Inside a hand-operated valve, a bellows separates vacuum from room air. This part carries the bellows' fixed upper end and closes the body round it. With its seat on the body flange as zero, the flange below has a Ø39 bore and a recess out to Ø45.8, 1.9 mm deep, holding an O-ring of 39 × 2.5 mm that this part must press and back from inside. The bellows, Ø32 outside and Ø19 inside, with 0.1 mm walls, is welded on at 4.2 mm below zero. A Ø62 cover rests 5 mm above zero, centred by a Ø44.9 register 1.2 mm long, and four M4 screws pass through on a Ø52.5 circle. A Ø17.5 fixed sleeve hangs down through the middle. The pressure difference is 1 bar, bake-out 150 °C, quantity 3,000 a year.

Welding a 0.1 mm diaphragm to a thick disc would draw the heat away from the joint. The plate therefore ends in a lip 0.4 mm thick and Ø32, with a groove 1 mm wide and 1 mm deep behind it.

Above the lip a Ø38.8 spigot, 2.8 mm long, enters the flange's bore with 0.1 mm all round. It passes the recess floor by 0.9 mm and so backs the O-ring. The flat face outside it presses the ring, and needs a fine turned finish there.

A Ø45 recess in the top centres the cover. A deeper Ø36.5 dish leaves a web of 1.5 mm at its thinnest, outside Ø30, and takes out about 3 cm³ of steel. The centre hole is Ø19, level with the bellows' bore, and clears the sleeve by 0.75 mm. Four 4.5 mm holes pass the screws, outside the seal.

It is turned from 304 bar, then drilled.

The part in CadQuery (millimetres):

```python
"""Bellows plate."""

import cadquery as cq

EDGE = 0.3
SLIP = 0.1  # play of the spigot in the flange's bore, all round
SHELL_BORE = 39
STACK_D = 62
PLATE_T = 5
SCREWS, SCREW_CIRCLE = 4, 52.5
CLEAR_D = 4.5
SPIGOT_D = SHELL_BORE - 2 * SLIP
SPIGOT_L, PLATE_WEB, PLATE_DISH_D = 2.8, 1.5, 36.5
REGISTER_D = 45
REGISTER_DEPTH = 2.4
BELLOWS_D = 32
BELLOWS_BORE = 19
LIP_T, RELIEF = 0.4, 1  # weld lip, and the groove behind it
LIP, RELIEF_D = LIP_T + RELIEF, BELLOWS_D - 2 * RELIEF

plate = (
    cq.Workplane("XY")
    .circle(STACK_D / 2)
    .extrude(PLATE_T)
    # centres it and backs the O-ring
    .faces("<Z").workplane()
    .circle(SPIGOT_D / 2)
    .extrude(SPIGOT_L)
    .faces("<Z").edges().chamfer(EDGE)
    .faces("<Z").workplane()
    .circle(RELIEF_D / 2)
    .extrude(LIP)
    # weld lip
    .faces("<Z").workplane(offset=-LIP_T)
    .circle(BELLOWS_D / 2)
    .extrude(LIP_T)
)

plate = (
    plate
    .faces(">Z").workplane()
    .hole(BELLOWS_BORE)
    .faces(">Z").workplane()
    .circle(REGISTER_D / 2)
    .cutBlind(-REGISTER_DEPTH)
    .faces(">Z").workplane()
    .circle(PLATE_DISH_D / 2)
    .cutBlind(-(PLATE_T + SPIGOT_L - PLATE_WEB))
    .faces(">Z").edges().chamfer(EDGE)
    .faces(">Z").workplane()
    .polarArray(SCREW_CIRCLE / 2, 0, 360, SCREWS)
    .hole(CLEAR_D)
)

result = plate
```
